A belt-driven generator swings on an M10 bolt through its foot to tighten its belt. Two of these supports hold that bolt above the floor of a mower's hull, one on each side of the 50 mm wide foot.

Positions from the bolt's axis:
- 4 mm floor plate: top face 208 mm below
- engine bed, an upright 5 mm plate: 112 mm behind
- floor's turned-up lip: inner face 100 mm ahead, 29 mm high, inside bend radius 4 mm
- a frame tube: 50 mm ahead, from 22 to 72 mm below; keep clear
- the generator's round body, over the support away from the belt: 140 mm in diameter, its axis 88 mm above, swinging 10 degrees each way about the bolt; keep clear

The bolt's flange is 22 mm across. Belt pull: 6 N m on a 35 mm radius, doubled for both strands, about 340 N backward. The belt runs 38 mm outside the middle of the nearer support, and the supports' middles are 55 mm apart, so the nearer one takes 340 × 93 / 55, about 575 N. The engine shakes everything, and water on the floor must be able to drain past. All neighbours are mild steel. 800 are made each year.

The static load is light; the shaking is what matters. A short foot would end its welds in the middle of a thin floor, where cracks start. So the plate has a sole 25 mm high that runs the full 212 mm from the engine bed to the floor's lip, and is welded to all three.

From the sole a tapered post rises to the bolt, about 90 mm wide at its foot and 32 mm at the top, with 40 mm blends at the sole. With 575 N on one 5 mm plate, bending stays below 17 MPa all the way down. The post's front edge passes more than 20 mm behind the frame tube. Its top ends 16 mm above the bolt's axis, and clears the generator's body by 2 mm upright and about 1 mm at the ends of its swing.

The front lower corner is cut by 5 mm to clear the lip's bend. A 12 mm radius notch in the rear lower corner lets water through. It is a flat S235 part, laser cut; the bolt hole is 11 mm.

The part in CadQuery (millimetres):

```python
"""Generator cheek."""

import cadquery as cq

WALL = 4  # hull, beams and hood
PLATE = 5  # cheeks and lugs
FLOOR_Z = 170
FLOOR_TOP = FLOOR_Z + WALL
FLOOR_END = 804
CLEAR = {3: 3.4, 4: 4.5, 6: 6.6, 8: 9, 10: 11, 12: 13.5, 20: 20.5}  # clearance holes
CRANK = (428, 434)
BED_X = 160
DRAIN_R = 12
GENERATOR = (700, 470)
GENERATOR_FOOT = (0, -88)
GENERATOR_SOLE, GENERATOR_BLEND = 25, 40  # its cheeks run along the floor from the engine bed to the lip


def plus(a, b, times=1):
    return tuple(p + times * q for p, q in zip(a, b))


x, z = plus(GENERATOR, GENERATOR_FOOT)
low, rear, front = FLOOR_TOP - z, CRANK[0] + BED_X - x, FLOOR_END - WALL - x
sole = low + GENERATOR_SOLE
cheek = (
    cq.Workplane("XZ")
    .polyline([(rear, low), (front - PLATE, low), (front, low + PLATE), (front, sole), (40, sole), (16, 16), (-16, 16), (-50, sole), (rear, sole)])
    .close()
    .extrude(PLATE)
    .edges("|Y")
    .edges(cq.selectors.BoxSelector((-51, -PLATE, sole - 1), (41, 0, sole + 1)))
    .fillet(GENERATOR_BLEND)
    .edges("|Y")
    .edges(cq.selectors.BoxSelector((-17, -PLATE, 15), (17, 0, 17)))
    .fillet(12)
)
cheek = cheek.cut(cq.Workplane("XZ").circle(CLEAR[10] / 2).extrude(PLATE))
cheek = cheek.cut(cq.Workplane("XZ").center(rear, low).circle(DRAIN_R).extrude(PLATE))

result = cheek
```
